Support for a small fan motor in the mouth of an air duct. The motor hangs below it and turns a 120 mm propeller in a 127 mm throat.
- Datum: the motor's mounting face, z = 0, z out of the duct.
- Motor: three 2 mm thick ears with M3 holes on a 38 mm circle, at 90, 210 and 330°. Motor, propeller and nut weigh about 36 g.
- Duct: three seats at the same angles and the same height, each a pocket 13.4 mm wide that ends 75.2 mm from the axis. M3 screws come up through the 6 mm seats, 69 mm from the axis.
- The duct's mouth is at z = 11; nothing may stand above it.
- Air flows both ways and should be disturbed little.
- 9,000 rpm, 0.75 N of thrust.
- 48 a year.

Thrust is tiny; what matters is that the propeller stays centred, with 3.5 mm to the throat, and that 150 Hz of rotation excites nothing. Three spokes in milled 6061-T6 do both. With hinged outer ends and the grooved, rounded section (about 480 mm⁴) all along, they give 9 × 69,000 × 480 / 69³ = 907 N/mm. With about 65 g moving, that puts the first bending mode near 600 Hz.

Each spoke is 13 mm wide, 0.2 mm less than its pocket on each side, and ends at 75 mm. It is 9 mm thick, so that 6.8 mm of M3 thread stays blind from below and the air side shows no holes. The top lies 2 mm under the duct's mouth.

Motor ears and duct seats are at one height, so the whole underside is a single flat face. From there a groove 7 mm wide and 6 mm deep hollows each spoke to a channel with 3 mm walls and saves 12 g. The spokes meet in 18 mm radii, and their upper edges are rounded by 3 mm for the air.

The part in CadQuery (millimetres):

```python
"""Fan spokes. Here z = 0 is the duct's mouth, so the motor's mounting face, the brief's datum, lies at z = -11."""

import math
import cadquery as cq

PITCH = {2: 0.4, 2.5: 0.45, 3: 0.5, 4: 0.7, 5: 0.8}
TAP_DRILL = {2: 1.6, 2.5: 2.05, 3: 2.5, 4: 3.3, 5: 4.2}
DRILL_POINT = 140
SPOKE_ANGLES, SPOKE_R, SPOKE_W, SPOKE_TOP, SPOKE_T, SPOKE_BLEND, SPOKE_EDGE = (90, 210, 330), 75, 13, 2, 9, 18, 3
SPOKE_SCREW_R = 69
EAR_R = 19
SPOKE_GROOVE = (26, 62, 7, 6)  # from, to, wide, deep
SPOKE_BOTTOM = SPOKE_TOP + SPOKE_T


def point_of(d):
    return d / 2 / math.tan(math.radians(DRILL_POINT / 2))


def drilled_for(thread, depth):
    return depth + 1.6 * PITCH[thread]


def tapped_hole(thread, depth):
    core, drilled = TAP_DRILL[thread], drilled_for(thread, depth)
    section = [(0, 0), (thread / 2, 0), (thread / 2, depth), (core / 2, depth), (core / 2, drilled), (0, drilled + point_of(core))]
    return cq.Workplane("XZ").polyline(section).close().revolve(360, (0, 0), (0, 1))


SPOKE_TAP = 6.8


def around(tool, angle):
    return tool.rotate((0, 0, 0), (0, 0, 1), angle)


def from_axis(edge):
    return math.hypot(edge.Center().x, edge.Center().y)


bottom = cq.Workplane("XY", origin=(0, 0, -SPOKE_BOTTOM))

spoke = bottom.box(SPOKE_R + 5, SPOKE_W, SPOKE_T, centered=(False, True, False))
spokes = around(spoke, SPOKE_ANGLES[0])
for angle in SPOKE_ANGLES[1:]:
    spokes = spokes.union(around(spoke, angle))

spokes = spokes.edges("|Z").filter(lambda e: from_axis(e) < SPOKE_W).fillet(SPOKE_BLEND)
spokes = spokes.faces(">Z").edges().filter(lambda e: from_axis(e) < SPOKE_R).fillet(SPOKE_EDGE)
spokes = spokes.intersect(bottom.circle(SPOKE_R).extrude(SPOKE_BOTTOM))

start, end, wide, deep = SPOKE_GROOVE
groove = bottom.center((start + end) / 2, 0).slot2D(end - start, wide).extrude(deep)
drill = tapped_hole(3, SPOKE_TAP)
for angle in SPOKE_ANGLES:
    spokes = spokes.cut(around(groove, angle))
    for r in (EAR_R, SPOKE_SCREW_R):
        spokes = spokes.cut(around(drill.translate((r, 0, -SPOKE_BOTTOM)), angle))

result = spokes
```
